An air cylinder lifts the dust shoe of a router spindle. It hangs nose down from a bracket, and this part joins the two; 150 a year.

- Datum: the bracket's outer face. The bracket is 4 mm steel, and M6 screws can pass through it, 35 mm apart.
- The cylinder's axis is parallel to that face, 59 mm out.
- Its nose is M22 × 1.5 and 20 mm long, with a nut 8 mm thick and 27 mm across flats.
- A guide rail 15 mm wide slides up and down between bracket and cylinder, in line with both, 6 to 16 mm from the datum. It must pass freely.
- The cylinder pushes with 188 N. The rail alone guides the shoe, so the cylinder must be able to settle parallel to it before it is clamped.

The cylinder's nose sets the thickness: 20 mm less 8 mm for the nut leaves a 12 mm plate. It is laser-cut from 6061-T6, 77 × 50 mm.

A notch 20 mm wide and 18 mm deep lets the rail through, with 2.5 mm at each side and 2 mm behind it. The remaining 30 mm of width carries 188 N × 59 mm = 11 N·m, about 15 MPa.

The nose stands in a 23 mm hole, 0.5 mm clear all round. The cylinder therefore takes its place from the rail, and the nut then clamps it. A close bore would force the rod against the guide.

A tilt at the bracket would show at the cylinder, and a laser edge is not square enough for that seat. The seating end is cut 1 mm long, milled square and tapped with two M6 threads, 14 mm deep.

The model, in FreeCAD:

```python
"""Cylinder holder. The shoe's rail passes through its notch. The cylinder finds its place by that rail, with the shoe up, before its nut is tightened."""

import math

import FreeCAD as App
import Part
from FreeCAD import Vector

RIGHT = Vector(1, 0, 0)
PITCH = {3: 0.5, 4: 0.7, 5: 0.8, 6: 1, 8: 1.25, 10: 1.5, 12: 1.75, 16: 2}  # ISO metric coarse
DRILL_POINT = math.tan(math.radians(31))  # height of a 118 degree point over its radius
BRACKET_T = 4
ADAPTER_W = 234
CYLINDER_U = 180
HOLDER_PLATE, HOLDER_NOTCH, HOLDER_SCREW_PITCH = (77, 50, 12), (18, 20), 35
HOLDER_BORE = 23  # the cylinder's nose has play in the bore


def tapped(m, point, way, depth):
    """A blind tapped hole; it is drilled three pitches deeper than its thread."""
    core = round(m - PITCH[m] + 0.01, 1)
    reach = depth + 3 * PITCH[m]
    thread = Part.makeCylinder(m / 2, depth, point, way)
    drill = Part.makeCylinder(core / 2, reach - depth, point + way * depth, way)
    tip = Part.makeCone(core / 2, 0, core / 2 * DRILL_POINT, point + way * reach, way)
    return thread.multiFuse([drill, tip]).removeSplitter()


LIFT_U = ADAPTER_W / 2
HOLDER_U = LIFT_U + BRACKET_T

length, w, t = HOLDER_PLATE
holder = Part.makeBox(length, w, t, Vector(0, -w / 2, 0))

# The notch is open at the seating end
notch = Part.makeBox(2 * HOLDER_NOTCH[0], HOLDER_NOTCH[1], t, Vector(-HOLDER_NOTCH[0], -HOLDER_NOTCH[1] / 2, 0))
notch = notch.makeFillet(3, [e for e in notch.Edges if e.BoundBox.ZLength > t / 2])
holder = holder.cut(notch)

bore = Part.makeCylinder(HOLDER_BORE / 2, t + 2, Vector(CYLINDER_U - HOLDER_U, 0, -1))
holder = holder.cut(bore)

for y in (-HOLDER_SCREW_PITCH / 2, HOLDER_SCREW_PITCH / 2):
    holder = holder.cut(tapped(6, Vector(0, y, t / 2), RIGHT, 14))

result = holder.removeSplitter()
Part.show(result)
```
